This is the outer skin of a syringe pump's keypad, wiped with alcohol and pressed with gloved fingers; 400 are needed a year. It is bonded to a thin board on a sloped panel 280 mm wide, whose flat part runs from 2 to 117 mm up; from the panel's lower left corner, the 17 switches, 0.8 mm high with 0.25 mm of travel, stand at x = 124, 142.3 and 160.6 in rows at y = 77.5, 62.1, 46.7 and 31.3, at x = 185 in the upper three rows, and at x = 181 and 197.5 in the lowest. A 78 x 45 mm clear pane centred at (64.5, 56) lies under it and must be held at its edges, and a 38 mm dial with a 10 mm hexagon nut beneath sits at (224, 55.5).

Polyester film stands up to alcohol and to repeated flexing. I use 0.3 mm PET, formed hot over a plate that carries the keys and then trimmed, so the only tool is one simple plate.

Each key is raised 0.9 mm, which leaves 0.1 mm over its switch, so nothing is pressed at rest. The walls slope at 45 degrees because the film would thin on steep ones. Film this thick makes the keys stiff.

Fourteen keys are 13 mm square, which leaves 2.4 mm between rows. The three beside the dial are wider, and end in an arc of 29.5 mm radius round its centre, 10.5 mm clear of its rim for a finger.

The display's opening is 70.5 x 37 mm, so the film overlaps the pane by about 4 mm all round. An 18 mm hole clears the dial's nut and a socket round it. The outline is 250 mm wide, with a curved lower edge.

The part in FreeCAD (millimetres):

```python
"""Overlay."""

import FreeCAD as App
import Part
from FreeCAD import Vector

CASE_L = 280
OVERLAY_L, OVERLAY_TOP, OVERLAY_SIDE, OVERLAY_LOW, OVERLAY_R = 250, 97.5, 26, 15, (4, 9)
FILM = 0.3
EMBOSS = 0.9
WINDOW_AT = (64.5, 56)
WINDOW = (70.5, 37)
KEY, KEY_R = 13, 3
KEY_ROWS = [77.5 - 15.4 * row for row in range(4)]
KEY_COLUMNS = [124 + 18.3 * column for column in range(3)]
WIDE_KEY_X = 174
WIDE_KEY_L = 32
WIDE_KEY_ARC = 29.5
JOG_KEYS_X = (181, 197.5)
SQUARE_KEYS = [(x, y) for y in KEY_ROWS for x in KEY_COLUMNS] + [(x, KEY_ROWS[3]) for x in JOG_KEYS_X]
DIAL_AT = (224, 55.5)
ENCODER_NUT_ROOM = 18


def upright_edges(shape, *ys):
    """The vertical edges of a prism that stand at one of the given y."""
    edges = []
    for edge in shape.Edges:
        start, end = edge.Vertexes[0].Point, edge.Vertexes[-1].Point
        if abs(end.z - start.z) > 1e-3 and any(abs(start.y - y) < 1e-3 for y in ys):
            edges.append(edge)
    return edges


def overlay_film(window=WINDOW):
    left, right = (CASE_L - OVERLAY_L) / 2, (CASE_L + OVERLAY_L) / 2
    sides = Part.makePolygon([
        Vector(right, OVERLAY_SIDE, 0),
        Vector(right, OVERLAY_TOP, 0),
        Vector(left, OVERLAY_TOP, 0),
        Vector(left, OVERLAY_SIDE, 0),
    ])
    low = Part.Arc(
        Vector(left, OVERLAY_SIDE, 0),
        Vector(CASE_L / 2, OVERLAY_LOW, 0),
        Vector(right, OVERLAY_SIDE, 0),
    ).toShape()
    film = Part.Face(Part.Wire(sides.Edges + [low])).extrude(Vector(0, 0, FILM))
    film = film.makeFillet(OVERLAY_R[0], upright_edges(film, OVERLAY_TOP))
    film = film.makeFillet(OVERLAY_R[1], upright_edges(film, OVERLAY_SIDE))
    # the clear field is a pane of its own
    x, y = WINDOW_AT[0] - window[0] / 2, WINDOW_AT[1] - window[1] / 2
    pane = Part.makeBox(window[0], window[1], FILM, Vector(x, y, 0))
    pane = pane.makeFillet(1, upright_edges(pane, y, y + window[1]))
    dial = Part.makeCylinder(ENCODER_NUT_ROOM / 2, FILM, Vector(*DIAL_AT, 0))
    return film.cut(pane).cut(dial)


def key_bosses(z):
    """The embossed keys, standing on height z. The three wide ones curve round the dial."""
    # each key has a straight foot, as deep as the film, below its sloping sides
    foot = z - FILM
    height = FILM + EMBOSS
    dial = Part.makeCylinder(WIDE_KEY_ARC, height, Vector(*DIAL_AT, foot))
    blanks = []
    for y in KEY_ROWS[:3]:
        wide_key = Part.makeBox(WIDE_KEY_L, KEY, height, Vector(WIDE_KEY_X, y - KEY / 2, foot)).cut(dial)
        blanks.append(wide_key.makeFillet(KEY_R / 2, upright_edges(wide_key, y - KEY / 2, y + KEY / 2)))
    for x, y in SQUARE_KEYS:
        square_key = Part.makeBox(KEY, KEY, height, Vector(x - KEY / 2, y - KEY / 2, foot))
        blanks.append(square_key.makeFillet(KEY_R, upright_edges(square_key, y - KEY / 2, y + KEY / 2)))
    keys = []
    for blank in blanks:
        top = max(blank.Faces, key=lambda face: face.CenterOfMass.z)
        keys.append(blank.makeChamfer(EMBOSS, top.Edges))
    return keys


result = overlay_film().fuse(key_bosses(FILM)).removeSplitter().cut(key_bosses(0))
Part.show(result)
```
